The open tub that carries everything in a pool robot. It floods in use and must drain when lifted. x is forward, y sideways from the middle, z up from the pool floor (mm).
- Side frames: screws at x/z −120/38, −120/72, 62/38, 62/106, 176/122; seats at y ±153.5.
- Motor box, lowered in: screws at x/y −2/±118, 175/±110, seat z 141. Its 21.5 mm drive noses cross the sides at x 131, z 114.
- Shell: screwed from below at −125/±109, −45/±115, 186/±84, seat z 178.
- Battery case, 78 × 158, from below at x 96; screws at x/y 67/±93, 125/±93. Its lead bay reaches back to x 30, between y −70 and −42.
- Brush: 54 clear radius round x 199, z 46.
- Dirt basket: seat z 27, over a 27 × 155 suction slot at x −38.
- Rear fairing: screws at y ±85, z 32 and 78.
- Brush support: screwed from below at x/y 205/±12, seat z 100.
- Drain flaps: two rubber sheets under the floor, which the pump's suction shuts; 3.6 mm plug holes at x −82, y ±25, ±45, ±65.
- Guide strips, two a side under the floor, in 3.6 mm plug holes: from x/y −31/±92, 13° outward going forward, at 8, 46.5, 85, 123.5 and 162 mm; from −42/±92, 33° outward going back, at 8, 31 and 54 mm.
- Foam floats: one a side, pushed onto the battery's screw bosses, which end at z 46; one over the two front shell posts.
- Lifting load: 150 N through the shell, as the robot hangs nose down from the handle at its rear, full of water. Chlorinated water. 20,000 a year.

So many fixing points at different heights, 20,000 times a year, call for one injection moulding. ABS stands the water and holds thread-forming screws.

Floor and walls are 3 mm, and the side walls lean about 1° so the tub leaves its mould upward. The six shell posts are hollow and open below, so a driver reaches the screws from underneath before the brush is fitted. An even share is 150 / 6 = 25 N, sideways at the top of each. The posts differ in height and won't share evenly, but even if two took it all, 75 N at 155 mm above the floor would bend a post's foot (22.4 mm outside, 17.3 inside) with 75 × 155 / 711 = 16 N/mm², against about 40 for ABS. The side-frame bosses stand out from the walls and are formed by slides. Another slide, at the rear, cores the four holes for the rear fairing.

The slots for the drive noses are open at the top and 25 to 27 mm wide, down to a round seat of 22.5 mm, so the motor box drops in with its drives fitted. The suction slot continues as a throat up to z 47, inside the basket's inlet. A collar round it seats the basket, so dirt can't pass underneath.

Ten slots of 4 × 34 mm in the floor drain the tub when it is level, and flaps shut them while the pump draws. They lie at the rear, so while the robot hangs from its handle they are near the top, and water stays in the nose. It drains fully only once it is held or set down level, so the tub as drawn misses the need to drain when lifted. The flange at its top, which the shell's skirt goes round, must get slots at its front edge, the lowest place as the robot hangs, with a flap under them against the pump's suction. Such slots run with the mould's pull and need no slide.

Shallow flutes run round the rear of the upper wall and along part of its sides. They are 0.9 mm deep on the sides and about 1.4 mm at the rear corners, where 1.6 mm of wall is left. On the sides they lean back about 11°, and about 23° where the rear corners turn into the sides, which would lock them against an upward pull, so the side slides must reach round there and form them too.

CAD program (FreeCAD, mm):

```python
"""Hull."""

import math
import FreeCAD as App
import Part
from FreeCAD import Vector

UP = (0, 0, 1)
DOWN = (0, 0, -1)
WALL = 2.5
DRAFT = 1
FINE_DRAFT = 0.6  # ribs, bosses and bores
CORNER_R, ROOT_R = 1.25, 0.6  # inside corners between walls, and at the roots of ribs
PILOT = {"large": 3.3, "medium": 2.8, "small": 2.3}
CLEAR = {"large": 4.6, "medium": 3.9, "small": 3.3}
BOSS = {"large": 8.5, "medium": 7.2, "small": 6.2}
SIDE_Y = 141
LARGE_X, LARGE_R = 165, 80  # over the track's lugs
MODULE = 2
RING_TEETH = 60
PINION_TEETH = 12
GEAR_CENTRES = MODULE * (RING_TEETH - PINION_TEETH) / 2
MOTOR_ANGLE, ROLLER_ANGLE = 135, -45
MOTOR_X, MOTOR_Z = LARGE_X + GEAR_CENTRES * math.cos(math.radians(MOTOR_ANGLE)), LARGE_R + GEAR_CENTRES * math.sin(math.radians(MOTOR_ANGLE))
ROLLER_X, ROLLER_Z = LARGE_X + GEAR_CENTRES * math.cos(math.radians(ROLLER_ANGLE)), LARGE_R + GEAR_CENTRES * math.sin(math.radians(ROLLER_ANGLE))
FRAME_WELLS, FRAME_CUP = [(-120, 38), (-120, 72), (62, 38), (62, 106)], (176, 122)
FRAME_SEAT, SIDE_BOSS_D = 12.5, 9.5
SUPPORT_SCREW = (205, 12)
HULL_WALL, HULL_CORNER, HULL_EDGE = 3, 45, 4
HULL_ROWS = [(20, -172, 212, 137), (92, -173.3, 213.3, 138.3), (96, -179, 214.5, 139.4), (104, -182, 215.5, 139.6), (120, -185.3, 220.5, 139.87), (157.5, -193, 222, 140.5)]
FLOOR_Z, HULL_TOP = HULL_ROWS[0][0], HULL_ROWS[-1][0]
FLUTE_PITCH, FLUTE_R, FLUTE_DEEP, FLUTE_TOP, FLUTE_FRONT = 10, 11, 0.9, 141, 40
BAY_R = 54  # round the roller
SLOT_X, SLOT, THROAT_TOP, SEAT_OUT = -38, (27, 155), 47, 5.5
POST_BORE, POST_TOP = 12, 178
SHELL_POSTS = [(x, s * y) for x, y in ((-125, 109), (-45, 115), (186, 84)) for s in (-1, 1)]
BOX_POSTS = [(x, s * y) for x, y in ((-2, 118), (175, 110)) for s in (-1, 1)]
NOSE_SLOT = 25
NOSE_SLOT_FOOT = 1.7
STRIPS = {"long": ((-31, 92), 13, 170), "short": ((-42, 92), 147, 62)}  # start, heading, length
STRIP_PLUGS = {"long": 5, "short": 3}
PLUG_D = 3.6
DRAIN = (-105, 45)
DRAIN_SLOTS = (5, 10, 4, 34)
DRAIN_PLUGS = [(23, y) for y in (-20, 0, 20)]
BASKET_RAILS = [(x, y) for x in (-142, -70) for y in (-60, 60)]
REAR_SCREWS = [(s * 85, z) for s in (-1, 1) for z in (32, 78)]
BATTERY_X = 96
BATTERY_CASE = (78, 158)
BELLY_EARS = [(x, y) for x in (-29, 29) for y in (-93, 93)]
LEAD_BAY = 28
LEAD_BAY_AT = (44, -56)
BOX_FLANGE = (141, 144)
NOSE_D = 21.5
SHELL_FOOT = [(-206, 0), (-204, 55), (-197, 99), (-184.5, 130.5), (-164, 147), (-125, 152), (-50, 151), (30, 150), (110, 148), (170, 146), (207, 137), (231, 115), (241, 70), (245, 0)]
SHELL_TOP = [(-196, 0), (-193, 50), (-187, 88), (-176, 113), (-156, 125), (-120, 128), (-50, 131), (30, 134), (95, 131), (140, 125), (168, 113), (186, 92), (194, 55), (197, 0)]
SHELL_RISE = [(141, -0.03), (153, 0.02), (165, 0.12), (177, 0.31), (189, 0.53), (201, 0.76), (213, 1), (225, 1.25)]
LEDGE_Z = 194
BASKET_Z = (27, LEDGE_Z - WALL)
FLOAT_PEG = 46
SUPPORT_BOSS_TOP = 112


def tan(angle):
    return math.tan(math.radians(angle))


def polar(r, angle):
    return r * math.cos(math.radians(angle)), r * math.sin(math.radians(angle))


def block(x0, x1, y0, y1, z0, z1):
    return Part.makeBox(x1 - x0, y1 - y0, z1 - z0, Vector(x0, y0, z0))


def rod(start, way, d, length, draft=0.0):
    """A round bar that narrows by its draft on its way."""
    start, way = Vector(*start), Vector(*way)
    if draft:
        return Part.makeCone(d / 2, d / 2 - length * tan(draft), length, start, way)
    return Part.makeCylinder(d / 2, length, start, way)


def post(x, y, z0, z1, d, draft=FINE_DRAFT):
    """An upright rod, d across at z0."""
    return rod((x, y, z0), (0, 0, z1 - z0), d, abs(z1 - z0), draft)


def pilot(start, way, size, depth):
    """The drafted hole for a thread-forming screw."""
    return rod(start, way, PILOT[size] + min(depth, 15) * tan(FINE_DRAFT), depth, FINE_DRAFT)


def polygon(points):
    """A closed wire of straight edges."""
    return Part.Wire([Part.makeLine(points[k - 1], points[k]) for k in range(len(points))])


def rounded(x0, x1, y0, y1, r, z):
    if not r:
        return polygon([Vector(x0, y0, z), Vector(x1, y0, z), Vector(x1, y1, z), Vector(x0, y1, z)])
    corners = [(x0 + r, y0 + r, 180), (x1 - r, y0 + r, 270), (x1 - r, y1 - r, 0), (x0 + r, y1 - r, 90)]
    arcs = [Part.makeCircle(r, Vector(x, y, z), Vector(0, 0, 1), a, a + 90) for x, y, a in corners]
    edges = []
    for k, arc in enumerate(arcs):
        following = arcs[(k + 1) % 4]
        edges += [arc, Part.makeLine(arc.valueAt(arc.LastParameter), following.valueAt(following.FirstParameter))]
    return Part.Wire(edges)


def pad(x0, x1, y0, y1, r, z0, z1, draft=DRAFT):
    """A rounded block, as given at z0, that narrows by its draft toward z1."""
    s = abs(z1 - z0) * tan(draft)
    return Part.makeLoft([rounded(x0, x1, y0, y1, r, z0), rounded(x0 + s, x1 - s, y0 + s, y1 - s, r and r - s, z1)], True, True)


def across(profile, y0=-200, y1=200):
    """A side view (x, z), drawn out along y."""
    return Part.Face(polygon([Vector(x, y0, z) for x, z in profile])).extrude(Vector(0, y1 - y0, 0))


def new_edges(shape, *before):
    """The edges of a shape that lie on no edge of the shapes it was made from."""
    old = []
    for part in before:
        for edge in part.Edges:
            if not edge.Degenerated:
                box = edge.BoundBox
                box.enlarge(0.01)
                old.append((edge, box))

    def is_old(point):
        vertex = Part.Vertex(point)
        return any(box.isInside(point) and vertex.distToShape(edge)[0] < 0.001 for edge, box in old)

    found = []
    for edge in shape.Edges:
        if edge.Degenerated:
            continue
        first, last = edge.FirstParameter, edge.LastParameter
        if not all(is_old(edge.valueAt(first + share * (last - first))) for share in (0.37, 0.71)):
            found.append(edge)
    return found


def join(body, parts, r=0):
    """Fuses parts to a body, with a fillet of r where they meet it."""
    whole = body.fuse(parts).Solids[0].removeSplitter()
    return whole.makeFillet(r, new_edges(whole, body, *parts)) if r else whole


def smooth_ring(points, steps, z):
    """A closed cubic spline through points of a plan (x + iy), one edge from each to the next."""
    count = len(points)
    chords = [(points[(k + 1) % count] - points[k]) / steps[k] for k in range(count)]
    ways = chords[:]
    for k in list(range(count)) * 20:  # evens out the curvature at every point
        ways[k] = (steps[k] * (3 * chords[k - 1] - ways[k - 1]) + steps[k - 1] * (3 * chords[k] - ways[(k + 1) % count])) / 2 / (steps[k - 1] + steps[k])
    edges = []
    for k in range(count):
        span = (points[k - 1], points[k - 1] + ways[k - 1] * steps[k - 1] / 3, points[k] - ways[k] * steps[k - 1] / 3, points[k])
        curve = Part.BezierCurve()
        curve.setPoles([Vector(p.real, p.imag, z) for p in span])
        edges.append(curve.toShape())
    return Part.Wire(edges)


def skin(foot, top, rise, inset=0.0):
    """A smooth upright body between two half plans, its surface set in by inset."""
    foot, top = ([complex(*p) for p in half + [(x, -y) for x, y in half[-2:0:-1]]] for half in (foot, top))
    count, rings = len(foot), []
    steps = [abs(foot[(k + 1) % count] - foot[k]) for k in range(count)]
    for i, (z, share) in enumerate(rise):
        (z0, share0), (z1, share1) = rise[max(i - 1, 0)], rise[min(i + 1, len(rise) - 1)]
        plan, points = [a + (b - a) * share for a, b in zip(foot, top)], []
        for k, p in enumerate(plan):
            back, ahead = p - plan[k - 1], plan[(k + 1) % count] - p
            way = back * abs(ahead / back) + ahead * abs(back / ahead)
            inward = -1j * way / abs(way)
            slope = ((top[k] - foot[k]) / inward).real * (share1 - share0) / (z1 - z0)
            points.append(p + inward * inset * math.hypot(1, slope))
        rings.append(smooth_ring(points, steps, z))
    return Part.makeLoft(rings, True, False, False, 8)


def hull_body(inset, above=0.0):
    """The tub as a solid, without the roller's bay."""
    lifts = (inset, max(inset, 0), 0.7 * inset, 0.2 * inset, 0.2 * inset, above)
    tub = Part.makeLoft([rounded(x0 + inset, x1 - inset, inset - w, w - inset, HULL_CORNER - inset, z + lift) for (z, x0, x1, w), lift in zip(HULL_ROWS, lifts)], True, True)
    if 0 <= inset < HULL_EDGE - 1.5:
        underside = min(tub.Faces, key=lambda face: face.CenterOfMass.z)
        tub = tub.makeFillet(HULL_EDGE - inset, underside.Edges)
    return tub


def roller_bay(inset):
    r = BAY_R + inset
    rear, roof, start = ROLLER_X - r, ROLLER_Z + r, Vector(ROLLER_X, -200, ROLLER_Z)
    low, middle, high = (start + Vector(r * math.cos(math.radians(a)), 0, r * math.sin(math.radians(a))) for a in (178, 135, 90))
    corners = [high, Vector(300, -200, roof), Vector(300, -200, 0), Vector(rear - ROLLER_Z * tan(2), -200, 0), low]
    edges = [Part.Arc(low, middle, high).toShape()] + [Part.makeLine(p, q) for p, q in zip(corners, corners[1:])]
    return Part.Face(Part.Wire(edges)).extrude(Vector(0, 400, 0))


def hull_hollows(inset, foot):
    """What rises from the underside: the suction throat, two finger recesses and the hollow posts."""
    grow = lambda z: (z - foot) * tan(DRAFT)
    half_x, half_y = SLOT[0] / 2 + inset, SLOT[1] / 2 + inset
    parts = [pad(SLOT_X - half_x, SLOT_X + half_x, -half_y, half_y, 2 + inset, foot, THROAT_TOP + (0 if inset else 1))]
    for s in (-1, 1):
        y = BATTERY_CASE[1] / 2 + 6
        y0, y1 = sorted((s * (y - 1 - inset), s * 2 * y))
        recess = post(BATTERY_X, s * y, foot, FLOOR_Z + 9 + inset, 38 + 2 * inset, 15)
        parts.append(recess.common(pad(0, 2 * BATTERY_X, y0, y1, 0, foot, THROAT_TOP)).Solids[0])
    for places, top in ((SHELL_POSTS, POST_TOP - WALL), (BOX_POSTS, BOX_FLANGE[0] - 17)):
        parts += [post(x, y, foot, top + inset, POST_BORE + 2 * inset + 2 * grow(top + inset), DRAFT) for x, y in places]
    return parts


def flutes():
    """Scallops up the wall, from the middle of the rear round to each side, where they lean toward the rear."""
    def at(row, k):
        z, x0, _, w = row
        flat, turn = round((w - HULL_CORNER) / FLUTE_PITCH), round(HULL_CORNER * math.pi / 2 / FLUTE_PITCH)
        reach, angle = HULL_CORNER + FLUTE_R - FLUTE_DEEP, 180 - 90 * min(max((k - flat) / turn, 0), 1)
        x, y = polar(reach, angle)
        return Vector(x0 + HULL_CORNER + x + max(k - flat - turn, 0) * FLUTE_PITCH + (k > flat + turn) * (HULL_ROWS[3][1] - x0), min(k / flat, 1) * (w - HULL_CORNER) + y, z)
    cutters, k = [], 0.5
    while (low := at(HULL_ROWS[3], k)).x < FLUTE_FRONT:
        way = at(HULL_ROWS[-1], k) - low
        way.normalize()
        start = low - way * (HULL_ROWS[3][0] - HULL_ROWS[1][0] - 1)
        cutters += [rod((start.x, s * start.y, start.z), (way.x, s * way.y, way.z), 2 * FLUTE_R, (FLUTE_TOP - start.z) / way.z) for s in (-1, 1)]
        k += 1
    return cutters


def strip_place(kind, side):
    (x, y), heading, _ = STRIPS[kind]
    return App.Placement(Vector(x, side * y, FLOOR_Z), App.Rotation(Vector(0, 0, 1), side * heading))


def strip_plugs(kind):
    length, count = STRIPS[kind][2], STRIP_PLUGS[kind]
    return [8 + k * (length - 16) / (count - 1) for k in range(count)]


def hull_room():
    """The inside of the hull, with its corners rounded."""
    tub, bay, hollows = hull_body(HULL_WALL, 1), roller_bay(HULL_WALL), hull_hollows(WALL, FLOOR_Z)
    room = tub.cut(bay).Solids[0]
    edges = [edge for edge in new_edges(room, tub, bay) if edge.CenterOfMass.z > FLOOR_Z + HULL_WALL + 0.01]
    edges += min(room.Faces, key=lambda face: face.CenterOfMass.z).Edges
    room = room.makeFillet(HULL_WALL / 2, edges)
    rest = room.cut(hollows).Solids[0]
    return rest.makeFillet(HULL_WALL / 2, [edge for edge in new_edges(rest, room, *hollows) if edge.CenterOfMass.z < MOTOR_Z])


def lead_bay(inset, foot, top, draft=FINE_DRAFT):
    """The bay for the lead, in the battery case's own place."""
    x, y, half = LEAD_BAY_AT[0] - BATTERY_X, LEAD_BAY_AT[1], LEAD_BAY / 2 - inset
    return pad(x - half, x + LEAD_BAY, y - half, y + half, 5 - inset, foot, top, draft)


floor, roof, flange = FLOOR_Z + HULL_WALL, ROLLER_Z + BAY_R, HULL_TOP - WALL
side_bosses = [(x, s, z) for x, z in (*FRAME_WELLS, FRAME_CUP) for s in (-1, 1)]
supports = [(SUPPORT_SCREW[0], s * SUPPORT_SCREW[1]) for s in (-1, 1)]
ears = [(BATTERY_X + x, y) for x, y in BELLY_EARS]

tub = hull_body(0).cut(flutes()).Solids[0]
rim = skin(SHELL_FOOT, SHELL_TOP, SHELL_RISE, WALL + 0.4).common(block(-300, 300, -200, 200, flange, HULL_TOP)).Solids[0]  # flange that the shell's skirt goes round
hull = join(tub, [rim])
hull = hull.makeFillet(CORNER_R, [edge for edge in new_edges(hull, tub, rim) if edge.CenterOfMass.z < flange + 0.01])
hull = hull.makeFillet(CORNER_R, [edge for edge in hull.Edges if abs(edge.CenterOfMass.z - HULL_ROWS[1][0]) < 0.1])  # where the wall steps out
hull = join(hull, [rod((x, s * (SIDE_Y + FRAME_SEAT), z), (0, -s, 0), SIDE_BOSS_D, FRAME_SEAT + 5, -FINE_DRAFT) for x, s, z in side_bosses], CORNER_R)
hull = hull.cut(roller_bay(0))
hull = hull.cut(hull_room())
hull = join(hull, [post(x, y, HULL_TOP - 1, POST_TOP, POST_BORE + 2 * WALL + 2 * (POST_TOP - HULL_TOP + 1) * tan(DRAFT) + 0.1, DRAFT) for x, y in SHELL_POSTS]
            + [post(x, y, BOX_FLANGE[0], BOX_FLANGE[0] - 16, BOSS["large"], -FINE_DRAFT) for x, y in BOX_POSTS])
hull = join(hull, [post(x, y, floor - 1, FLOAT_PEG, BOSS["medium"] + 0.4) for x, y in ears]
            + [post(x, y, roof + 1, SUPPORT_BOSS_TOP, BOSS["small"] + 0.4) for x, y in supports]
            + [pad(x - 1, x + 1, y - 20, y + 20, 0, floor - 1, BASKET_Z[0]) for x, y in BASKET_RAILS], ROOT_R)
a, b = (side / 2 + SEAT_OUT for side in SLOT)  # the basket's floor seats on this collar, so that no dirt passes under it
collar = pad(SLOT_X - a - 2, SLOT_X + a + 2, -b - 2, b + 2, 8, floor - 1, BASKET_Z[0]).cut(pad(SLOT_X - a, SLOT_X + a, -b, b, 6, floor - 1, BASKET_Z[0], -DRAFT))
hull = join(hull, [collar.Solids[0]], ROOT_R)
hull = hull.cut(hull_hollows(0, FLOOR_Z))

count, pitch, width, length = DRAIN_SLOTS
through = [pad(BATTERY_X - BATTERY_CASE[0] / 2 - 1, BATTERY_X + BATTERY_CASE[0] / 2 + 1, -BATTERY_CASE[1] / 2 - 1, BATTERY_CASE[1] / 2 + 1, 5, FLOOR_Z, floor + 1, 0),
           lead_bay(-1, 0, HULL_WALL + 1, 0).translated(Vector(BATTERY_X, 0, FLOOR_Z))]
through += [block(DRAIN[0] - 5 - length / 2, DRAIN[0] - 5 + length / 2, y - width / 2, y + width / 2, FLOOR_Z, floor) for s in (-1, 1) for y in (s * DRAIN[1] + (k - (count - 1) / 2) * pitch for k in range(count))]
through += [post(DRAIN[0] + x, s * DRAIN[1] + y, FLOOR_Z, floor, PLUG_D, 0) for x, y in DRAIN_PLUGS for s in (-1, 1)]
through += [post(x, 0, 0, HULL_WALL, PLUG_D, 0).transformed(strip_place(kind, s).toMatrix()) for kind in STRIPS for x in strip_plugs(kind) for s in (-1, 1)]
through += [post(x, y, POST_TOP - WALL, POST_TOP, CLEAR["large"], 0) for x, y in SHELL_POSTS]
through += [rod((HULL_ROWS[1][1] - 1, y, z), (1, 0, 0), CLEAR["medium"], 2 * HULL_WALL) for y, z in REAR_SCREWS]
through += [across([(MOTOR_X + s * (NOSE_SLOT / 2 + more), z) for s, more, z in ((-1, 0, MOTOR_Z + NOSE_SLOT_FOOT), (1, 0, MOTOR_Z + NOSE_SLOT_FOOT), (1, 1, HULL_TOP), (-1, 1, HULL_TOP))]),
            rod((MOTOR_X, -200, MOTOR_Z), (0, 1, 0), NOSE_D + 1, 400)]  # the drives' noses drop in here
pilots = [pilot((x, s * (SIDE_Y + FRAME_SEAT), z), (0, -s, 0), "large", 14.5) for x, s, z in side_bosses]
pilots += [pilot((x, y, BOX_FLANGE[0]), DOWN, "large", 14.5) for x, y in BOX_POSTS]
pilots += [pilot((x, y, FLOOR_Z), UP, "medium", FLOAT_PEG - 2 - FLOOR_Z) for x, y in ears] + [pilot((x, y, roof), UP, "small", SUPPORT_BOSS_TOP - 2 - roof) for x, y in supports]
hull = hull.cut(through + pilots)

result = hull
Part.show(result)
```
